- Behind a round opening in a machine's front panel, a lit badge should glow from the bottom of a dark well.
- Datum: the panel's outer face and the opening's axis.
- Panel: painted steel, 1.5 mm thick, opening 54 mm. No screw may show in front.
- Badge: a white disc of 57.8 mm diameter, 3 mm thick, its front 18 mm behind the datum.
- Lamp: the same diameter, 10 mm thick, directly behind the disc.
- Light must not leak into the cabinet past the disc's edge.
- Behind the panel, everything within 48 mm of the axis is free.
- It carries only disc and lamp. Quantity: 60 a year.

Everything here is round, and 60 a year pay for no mould. So the sleeve is turned from thick 6061 tube and anodised black, which keeps the well dark.

The bore starts at 54 mm, flush with the panel's opening. At 18 mm depth it steps out to 58 mm. Disc and lamp go in from behind: the step sets the disc's depth and covers its edge, so no light gets round it. This rear part is 14 mm deep, for 13 mm of disc and lamp.

A flange of 78 mm diameter and 3 mm thickness lies against the panel's back. It offers a ring 12 mm wide, about 2500 mm², for glue. That is ample for so light a load, and leaves the front without screws.

The model, in FreeCAD:

```python
"""Badge sleeve. The well behind the round opening; z = 0 is the panel's outer face."""

import FreeCAD as App
import Part
from FreeCAD import Vector

SHEET = 1.5
BADGE = 54
BADGE_DEPTH = 18

r, seat = BADGE / 2, -BADGE_DEPTH
bottom = seat - 14

flange = Part.makeCylinder(r + 12, 3, Vector(0, 0, -SHEET - 3))
sleeve = Part.makeCylinder(r + 5, -SHEET - 3 - bottom, Vector(0, 0, bottom))
opening = Part.makeCylinder(r, -SHEET - bottom, Vector(0, 0, bottom))
well = Part.makeCylinder(r + 2, seat - bottom, Vector(0, 0, bottom))

result = flange.fuse(sleeve).cut(opening).cut(well).removeSplitter()
Part.show(result)
```
